Close the rear of the robot's elbow. Behind the opening a motor stands out 17 mm, near the middle and low down, and the harness makes its turn inside. Mechanics take the cover off to reach both.

Datum is the elbow axis. The seat is a flat milled face 50 mm behind it, 106 mm wide, from 47 below to 89 above, with 16 mm corners. M4 threads are at 43.5 mm to each side, 37.5 below and 79.5 above. A 1.5 mm foam seal lies on the seat and should be squeezed to 1 mm, no more.

When the arm folds, the cover swings in a fork 114 mm wide, and must stay within 150 mm of the axis. It meets paper dust, cleaning spray and the odd knock, and carries no load. It should be white, with no edges that catch a pouch. 800 a year.

A domed shell in white, 800 times a year, is a job for injection moulding. ABS takes knocks, and moulded in colour it needs no paint.

The dome is 44 mm deep with a 2.5 mm wall, which thickens gently to about 3.4 mm on the long upper slope, so it clears the motor's end. It narrows from 106 by 136 mm at the rim to 80 by 64 at the top. This lets the part leave the mould without slides. The dome itself has no edge to catch on. Where the screw notches cut it, sharp edges could catch a pouch, so these are rounded to 1 mm. Its farthest point is well within the 150 mm.

The four screws sit in notches open to the outside, on a floor 3 mm above the rim, so a straight key reaches them and short screws do. Under each is a collar 7 mm across and 1 mm high. The collars land on the metal and set the foam's gap, as long as the screws are tightened gently. Each collar has about 20 mm² of ABS, which yields at about 40 MPa, or 800 N. The screws have a nylon patch, which itself takes torque to turn. Tighten them to 0.4 N m above what it takes to run them in, which gives about 500 N. The holes are 4.8 mm, to allow for shrinkage.

The part in build123d (millimetres):

```python
"""Elbow cover. Its rim lies on z = 0, which is 51 mm behind the elbow axis once fitted; Z points to the rear and Y up, with y = 0 level with the axis."""

import functools
import math
from build123d import *

DRAFT = math.tan(math.radians(1.5))
GASKET = 1
COLLAR = {3: 5.6, 4: 7}
COARSE = {3: 3.6, 4: 4.8, 5: 5.8}  # screw holes by thread size, ISO 273 coarse


def polar(r, angle, at=(0, 0)):
    return at[0] + r * math.cos(math.radians(angle)), at[1] + r * math.sin(math.radians(angle))


def rect(x0, x1, y0, y1, r):
    """A rounded rectangle as an outline: the circles (x, y, r) that it is laid round."""
    return [(x0 + r, y0 + r, r), (x1 - r, y0 + r, r), (x1 - r, y1 - r, r), (x0 + r, y1 - r, r)]


ARM_COVER_WALL = 2.5
ELBOW_REAR_SCREWS = [(y, z) for y in (-43.5, 43.5) for z in (-37.5, 79.5)]
ELBOW_COVER_ROWS = [(0, -47, 89, 53, 16), (14, -46.4, 84, 52.5, 16), (26, -45.6, 75, 51.8, 16), (35, -44, 63, 50.2, 16), (41, -40.5, 47, 46.5, 15), (44, -34, 30, 40, 14)]
ELBOW_COVER = rect(-ELBOW_COVER_ROWS[0][3], ELBOW_COVER_ROWS[0][3], *ELBOW_COVER_ROWS[0][1:3], ELBOW_COVER_ROWS[0][4])
TOP = Plane.XY


def spans(circles, inset=0):
    """The straight runs of an outline that is laid anticlockwise round circles (x, y, r); r below 0 is a hollow bend."""
    runs = []
    for (ax, ay, ar), (bx, by, br) in zip(circles, circles[1:] + circles[:1]):
        way = math.degrees(math.atan2(by - ay, bx - ax) - math.acos((ar - br) / math.hypot(bx - ax, by - ay)))
        runs.append((polar(ar - inset, way, (ax, ay)), polar(br - inset, way, (bx, by)), way))
    return runs


def outline(circles, inset=0):
    """That outline as a face."""
    if len(circles) == 1:
        return Face(Wire.make_circle(circles[0][2] - inset, Plane((*circles[0][:2], 0))))
    runs, edges = spans(circles, inset), []
    for (start, end, way), (after, _, next_way), (x, y, r) in zip(runs, runs[1:] + runs[:1], circles[1:] + circles[:1]):
        turn = (next_way - way) % 360 if r > 0 else -((way - next_way) % 360)
        edges += [Edge.make_line(start, end), Edge.make_three_point_arc(end, polar(r - inset, way + turn / 2, (x, y)), after)]
    return Face(Wire(edges))


def drafted(circles, start, end, plane=TOP, slope=DRAFT, inset=0):
    """A prism that narrows from start to end."""
    return Solid.make_loft([plane.offset(z) * outline(circles, inset + slope * abs(z - start)).outer_wire() for z in (start, end)], ruled=True)


NOTCH_FLOOR = 3
NOTCH_EDGE = 1  # rounds the edges that the notches cut in the dome, so that they catch no pouch


def outward(circles, point):
    """The way from a screw to the nearest edge of an outline."""
    edge = outline(circles).outer_wire().closest_points(Vertex(*point, 0))[0]
    return math.degrees(math.atan2(edge.Y - point[1], edge.X - point[0]))


def notch(circles, point, r):
    return [(*point, r), (*polar(14, outward(circles, point), point), r + 2)]


def cover_halves(outer, inner, circles, screws, screw, wall, height, floor=NOTCH_FLOOR):
    """The solid cover with its screw notches and holes, the room under it, and the collars that it stands on."""
    r, collars = 0.95 * screw + 0.7, [drafted([(*p, COLLAR[screw] / 2)], 0, -GASKET) for p in screws]
    with BuildPart() as solid:
        add([outer, *collars])
        for p in screws:
            recess = drafted(notch(circles, p, r), floor, height + 1, slope=-0.03)
            add(recess.fillet(0.6, recess.edges().group_by(Axis.Z)[0]), mode=Mode.SUBTRACT)
        dome = solid.faces().filter_by(GeomType.BSPLINE)
        fillet([e for face in dome for e in face.edges() if e.bounding_box().min.Z > floor - 0.1 and e.bounding_box().max.Z < height - 0.1], NOTCH_EDGE)
        add([drafted([(*p, COARSE[screw] / 2)], -2, floor + 0.5, slope=-0.015) for p in screws], mode=Mode.SUBTRACT)
    with BuildPart() as room:
        add(inner)
        add([drafted(notch(circles, p, r + wall), -2, height + 1, slope=-0.03) for p in screws], mode=Mode.SUBTRACT)
    return solid.part, room.part, collars


@functools.cache
def elbow_cover_halves():
    wall, depth = ARM_COVER_WALL, ELBOW_COVER_ROWS[-1][0]

    def dome(inset):
        rows = [(z - inset * (z / depth) ** 2 - (z == 0) * bool(inset), low + inset, high - inset * (1 + z / depth), half - inset, r - inset) for z, low, high, half, r in ELBOW_COVER_ROWS]
        return Solid.make_loft([Plane.XY.offset(z) * outline(rect(-half, half, low, high, r)).outer_wire() for z, low, high, half, r in rows])

    return cover_halves(dome(0), dome(wall), ELBOW_COVER, ELBOW_REAR_SCREWS, 4, wall, depth)


def shell(solid, room, _):
    with BuildPart() as part:
        add(solid)
        add(room, mode=Mode.SUBTRACT)
    return part.part


result = shell(*elbow_cover_halves())
```
